Design the lid of the battery bay in a tail-standing drone. Crews open it at every pack change, with one hand and no tools. Datum: y aft from the nose, z up from the body's seam.

- **Opening:** 123.6 x 88.6 mm at z -6, centred on y 306.5, corners 14.3 mm, walls opening upward at 2 degrees. The lid continues the body's curved back.
- **Holding:** four 6 x 3 mm disc magnets lie flush in the ledge at x ±55, y 276 and 337.
- **Pack:** 455 g, its rear face at y 275.8 and its top at z -7.5. The bay's rear wall is at y 346. The pack must not slide aft when the aircraft stands nose up or lands at 6 g.
- **To clear:** foam spar beds up to z 8 as far aft as y 269.5, outboard of x ±50; a supply lead up to z 11 over the spar, which comes no nearer the middle than x 16; the pack's plugs, on the bay's floor behind it, up to z -29.
- **Behind the lid:** a finger scoop 19 mm wide.

3,000 a year, for dry weather.

Two jobs meet here: closing the bay and keeping the pack forward. One foam moulding does both.

A keel 20 mm wide runs under the lid from y 276.3 to 345.5, with its foot at z -23. It fills the space between pack and rear wall with about 0.5 mm free at each end. At 6 g the pack pushes with 0.455 x 60 = 27 N; on about 20 x 9.5 mm of contact that is 0.14 MPa, passed straight to the wall. The lid is moulded in bead foam of 60 g/l, which crushes at about 0.3 MPa. A keel only 8 mm wide would take 27 / (8 x 9.5) = 0.36 MPa, give way in such a landing and let the pack slide aft. At 20 mm it still clears the supply lead by 5 mm. The foot has 3 mm chamfers, so it pushes home a pack that lies a little short, and the lid won't shut over one that lies far out.

Four magnets, glued into 12 mm pillars, meet those in the ledge. The rim is 9 mm wide at the sides and rear. In front it is 6 mm, and starts only at z 8.3, above the spar beds. The rest is hollow under a 5 mm crown to save mass.

Recesses clear the spar beds by 0.3 mm and leave a tunnel up to z 14 for the lead. At the rear a 4 mm lip overhangs the scoop for a fingertip.

The part in CadQuery (millimetres):

```python
"""Battery hatch."""

import math
import cadquery as cq

PYLON_X = 235                       # plane in which stub wing, pylon and outer wing meet
BODY_LENGTH = 422
TRAILING_Y, TRAILING_Z = 380, -8
SEAM_KNEE_Y = 288                   # behind this the seam of the shells falls to the trailing edge
SEAM_SLOPE = TRAILING_Z / (TRAILING_Y - SEAM_KNEE_Y)
EDGE_THICKNESS = 3                  # blunt trailing edge
MEAN_LINE_SLOPE, REFLEX_AT = 0.16, 0.7      # at the nose; fraction of the chord, for trim at 17 m/s
CREASE_X = 44                       # edge of the flat back
NOSE_OUTLINE = [(0, 0), (9, 0.4), (17, 1.5), (31, 7), (44, 20), (55, 43), (64, 78), (72.5, 120), (79.5, 159), (82, 167), (86, 173),
                (93, 177.2), (105, 180.2), (170, 192.3), (PYLON_X, 204.5)]
TAIL_OUTLINE = [(0, BODY_LENGTH), (9, 421.6), (18, 420), (35, 413.5), (54, 401), (65, 393.5), (79, 384), (92, 380.4), (105, TRAILING_Y), (PYLON_X, TRAILING_Y)]
BODY_ROWS = [(0, 0, -2, -6, 2, 0), (4, 25, 3.5, -13, 2.3, 0), (14, 39, 10.5, -40, 2.7, 0), (26, 48, 17, -61, 2.9, 0), (43, 55, 25, -67, 2.9, 0),
             (60, 59.8, 31, -67.5, 2.6, 0), (76, 63.5, 35.5, -66, 2.4, 0), (98, 68.2, 40, -57.5, 2.8, 0), (127, 73.8, 44, -55, 2.85, 0),
             (159, 79.5, 45.5, -52.5, 2.9, 0), (195, 87, 44, -50, 3, 0), (240, 91, 38.5, -48, 3.3, 1.5), (280, 89, 33, -47, 3.8, 4),
             (325, 84, 26, -45.5, 4.1, 4.5), (352, 80, 20.5, -41.5, 3.7, 4), (375, 74, 11, -32, 2.9, 3), (400, 62, -2, -21, 2.4, 1), (BODY_LENGTH, 40, -12.5, -14.5, 2, 0)]
NOSE_DROOP = [(0, -3.5), (20, -1.4), (44, 0), (60, 0)]     # (y, z) of the chine
CHINE_ROUND = [(0, 4.5), (30, 3.5), (55, 2), (80, 1.5)]     # (x, height of its rounding)
BACK_FULLNESS = 2.35
BLEND = 2.4                         # the lower, the wider the fillet between fuselage and wing
WING_THICKNESS = [(0, 5), (55, 5), (72, 13), (86, 25), (100, 26), (PYLON_X, 22)]   # (x, thickness)
RIB_DRAFT = 0.6
SPAR_Y = 263
SPAR_D = 10
FOAM = 5
FOAM_DRAFT = 2
ROOM_ROWS = [(30, 6, 9, 13), (70, 6, 9, 13), (115, FOAM, 7, 9.5), (225, FOAM, 7, 9.5), (285, FOAM, 8, 13), (BODY_LENGTH, FOAM, 8, 13)]
COVER_REAR = 254
HATCH_Y, HATCH, HATCH_CORNER, HATCH_SEAT = 306.5, (123, 88), 14, -6
MAGNETS, MAGNET_D, MAGNET_HEIGHT = [(side * 55, y) for side in (1, -1) for y in (276, 337)], 6, 3
HATCH_REAR, HATCH_RIM, PILLAR_D = HATCH_Y + HATCH[1] / 2, 9, 12     # each magnet sits in a pillar
NOTCH_WIDTH = 19
LIP_UNDER, LIP = 15, 4              # of the hatch, for a fingertip in the notch
BATTERY, PULL_TAB = (96, 74, 30), (20, 0.8, 24)
BAY_FRONT = 201
BAY_REAR = 345.5
BATTERY_REAR = BAY_FRONT + BATTERY[1]
KEEL_WIDTH, KEEL_Z, KEEL_GAP, KEEL_LEAD_IN = 20, -23, 0.5, 3       # so wide that in foam of 60 g/l the pack doesn't crush it at 6 g
TUNNEL_WIDTH, TUNNEL_TOP = 54, 13   # over the spar, for the supply lead and the cooling air


def slope(degrees):
    return math.tan(math.radians(degrees))


def curve(table, column=1):
    """A smooth function through a table's rows that never overshoots them."""
    xs, ys = [r[0] for r in table], [r[column] for r in table]
    rates = [(d - c) / (b - a) for a, b, c, d in zip(xs, xs[1:], ys, ys[1:])]
    slopes = [rates[0], *(2 * p * q / (p + q) if p * q > 0 else 0 for p, q in zip(rates, rates[1:])), rates[-1]]

    def value(x):
        k = min(max(sum(a <= x for a in xs) - 1, 0), len(xs) - 2)
        h = xs[k + 1] - xs[k]
        t = min(max((x - xs[k]) / h, 0), 1)
        return (1 - t) ** 2 * ((1 + 2 * t) * ys[k] + t * h * slopes[k]) + t * t * ((3 - 2 * t) * ys[k + 1] + (t - 1) * h * slopes[k + 1])
    return value


leading_y, trailing_y, wing_thickness = curve(NOSE_OUTLINE), curve(TAIL_OUTLINE), curve(WING_THICKNESS)
half_width, back_z, keel_z, belly_fullness, flank_hollow = (curve(BODY_ROWS, k) for k in range(1, 6))
room_wall, room_over = curve(ROOM_ROWS, 1), curve(ROOM_ROWS, 3)
nose_droop, chine_round = curve(NOSE_DROOP), curve(CHINE_ROUND)


def seam_z(y):
    """Height of the seam between the body shells."""
    return max(y - SEAM_KNEE_Y, 0) * SEAM_SLOPE


def aerofoil(u, chord, thickness, fall):
    """Upper and lower height at the fraction u of the chord: NACA four-digit thickness on a reflexed mean line, with a blunt trailing edge."""
    half = 5 * thickness * (0.2969 * u ** 0.5 - 0.126 * u - 0.3516 * u ** 2 + 0.2843 * u ** 3 - 0.1036 * u ** 4) + EDGE_THICKNESS / 2 * u
    middle = MEAN_LINE_SLOPE * chord * u * (1 - u) * (1 - u / REFLEX_AT) - fall * u
    return middle + half, middle - half


def skin_z(x, y):
    """Upper and lower height of the centre body: fuselage and wing, blended."""
    x = abs(x)
    front, rear = leading_y(x), trailing_y(x)
    u = min(max((y - front) / (rear - front), 0), 1)
    share = (wing_thickness(x) - wing_thickness(0)) / (wing_thickness(PYLON_X) - wing_thickness(0))
    share = min(share, 1)
    base = nose_droop(y) + seam_z(rear) * u * share + seam_z(y) * (1 - share)
    wing = aerofoil(u, (rear - front) * share, wing_thickness(x), 0)
    across = min(x / max(half_width(y), 1e-3), 1)
    flank = max(x - CREASE_X, 0) / max(half_width(y) - CREASE_X, 1)
    nose = math.sqrt(1 - math.exp(-max(y - front, 0) / 3))
    ends, lip = nose * (1 - max(1 - (rear - y) / 14, 0) ** 2), nose * chine_round(x) * (1 - u) ** 4
    back = (back_z(y) - base) * (1 - across ** BACK_FULLNESS) - flank_hollow(y) * 4 * flank * max(1 - flank, 0)
    belly = (base - keel_z(y)) * (1 - across ** belly_fullness(y))
    blend = lambda a, b: (max(a * ends, 0) ** BLEND + abs(b) ** BLEND + lip ** BLEND) ** (1 / BLEND)
    return base + blend(back, wing[0]), base - blend(belly, wing[1])


def section_points(point, count):
    """From the trailing edge over the top, round the nose and back underneath; point(u, side) gives each."""
    spots = [(1 - math.cos(math.pi * 0.9 * k / count)) / (1 - math.cos(math.pi * 0.9)) for k in range(count + 1)]
    return [point(u, 0) for u in spots[:0:-1]] + [point(u, 1) for u in spots]


def section(points):
    """A wing section: one spline, closed by the blunt trailing edge."""
    return cq.Wire.assembleEdges([cq.Edge.makeSpline(points, parameters=list(range(len(points)))), cq.Edge.makeLine(points[-1], points[0])])


def even_stations(points_at, start, end, count):
    """Stations whose sections lie equally far apart; a loft through uneven ones bulges."""
    fine = [start + (end - start) * k / 300 for k in range(301)]
    rows, run = [points_at(s) for s in fine], [0]
    for a, b in zip(rows, rows[1:]):
        run.append(run[-1] + sum((q - p).Length for p, q in zip(a, b)))
    station = curve(list(zip(run, fine)))
    return [station(run[-1] * k / count) for k in range(count + 1)]


def body_points(x, count=34):
    along = lambda u: leading_y(abs(x)) + u * (trailing_y(abs(x)) - leading_y(abs(x)))
    return section_points(lambda u, side: cq.Vector(x, along(u), skin_z(x, along(u))[side]), count)


def symmetric_loft(points_at, stations):
    """Lofted past the centre line, so that it crosses it square, then halved and mirrored."""
    whole = cq.Solid.makeLoft([section(points_at(x)) for x in [-x for x in stations[6:0:-1]] + stations])
    right = cq.Workplane().box(300, 1000, 400, centered=(False, True, True))
    return cq.Workplane(obj=whole).intersect(right).mirror("YZ", union=True)


def body_skin():
    """Fuselage and stub wings, from rib to rib."""
    return symmetric_loft(body_points, even_stations(lambda x: body_points(x, 6), 0, PYLON_X, 36))


def hull_room(front, rear):
    """The room in the fuselage above the seam, a foam wall inside its skin."""
    def outline(y):
        half, base = half_width(y) - room_over(y), seam_z(y) - 0.7
        height = back_z(y) - room_wall(y) - base
        points = [cq.Vector(half * u, y, base + height * (1 - abs(u) ** BACK_FULLNESS)) for u in (math.sin(k / 7) / math.sin(1) for k in range(-7, 8))]
        past = [points[-1], *(p - cq.Vector(0, 0, 2) for p in (points[-1], points[0])), points[0]]
        return cq.Wire.assembleEdges([cq.Edge.makeSpline(points, parameters=list(range(15))),
                                      *(cq.Edge.makeLine(a, b) for a, b in zip(past, past[1:]))])
    count = round((rear - front) / 14)
    return cq.Workplane(obj=cq.Solid.makeLoft([outline(front + (rear - front) * k / count) for k in range(count + 1)]))


def pocket(x, y, floor, end, size, corner):
    """A pocket in foam, which widens from its floor."""
    grow = abs(end - floor) * slope(FOAM_DRAFT)
    narrow = cq.Sketch().rect(*size).vertices().fillet(corner)
    wide = cq.Sketch().rect(size[0] + 2 * grow, size[1] + 2 * grow).vertices().fillet(corner + grow)
    return (
        cq.Workplane("XY", origin=(x, y, floor))
        .placeSketch(narrow, wide.moved(cq.Location((0, 0, end - floor))))
        .loft()
    )


def hatch_block():
    return pocket(0, HATCH_Y, HATCH_SEAT, 45, HATCH, HATCH_CORNER)


def magnet_pillars(end):
    start = HATCH_SEAT - 2
    pillar = cq.Solid.makeCone(PILLAR_D / 2, PILLAR_D / 2 + (end - start) * slope(1), end - start)
    return cq.Workplane("XY", origin=(0, 0, start)).pushPoints(MAGNETS).eachpoint(lambda at: pillar.moved(at), True)


def hatch_keel():
    """Between the pack and the bay's rear wall; its foot is chamfered at both ends, and pushes a pack home that lies a little short."""
    front, rear = BATTERY_REAR + PULL_TAB[1] + KEEL_GAP, BAY_REAR
    height = 30 - KEEL_Z
    grow = 2 * height * slope(RIB_DRAFT)
    return (
        cq.Workplane("XY", origin=(0, (front + rear) / 2, KEEL_Z))
        .rect(KEEL_WIDTH, rear - front)
        .workplane(offset=height)
        .rect(KEEL_WIDTH + grow, rear - front + grow)
        .loft(ruled=True)
        .faces("<Z").edges("|X").chamfer(KEEL_LEAD_IN)
    )


def hatch_room():
    """Inside the rim, less the magnets' pillars and the keel; over the spar and the supply lead; under the lip for a fingertip; and the magnets' holes."""
    size = (HATCH[0] - 2 * HATCH_RIM - 3, HATCH[1] - FOAM - HATCH_RIM - 3)
    below = cq.Workplane("XY", origin=(0, HATCH_Y, HATCH_SEAT - 2)).rect(*HATCH).extrude(3 - HATCH_SEAT)
    spar = cq.Workplane("XY", origin=(0, SPAR_Y - 3.7, -20)).rect(150, 21).extrude(20 + SPAR_D / 2 + 3.3)
    magnets = (
        cq.Workplane("XY", origin=(0, 0, HATCH_SEAT - 1))
        .pushPoints(MAGNETS)
        .circle((MAGNET_D + 0.04) / 2)
        .extrude(MAGNET_HEIGHT + 1)
    )
    return (
        pocket(0, HATCH_Y - (HATCH_RIM - FOAM) / 2, 35, HATCH_SEAT - 1, size, 4)
        .intersect(hull_room(COVER_REAR, HATCH_REAR).union(below))
        .union(pocket(0, SPAR_Y, TUNNEL_TOP + 1, HATCH_SEAT - 1, (TUNNEL_WIDTH + 6, 30), 5))
        .union(spar)
        .cut(magnet_pillars(30))
        .cut(hatch_keel())
        .union(pocket(0, HATCH_REAR, LIP_UNDER, HATCH_SEAT - 1, (NOTCH_WIDTH, 2 * LIP), 2))
        .union(magnets)
    )


def hatch_outline():
    return hatch_block().union(hatch_keel())


result = body_skin().intersect(hatch_outline()).cut(hatch_room())
```
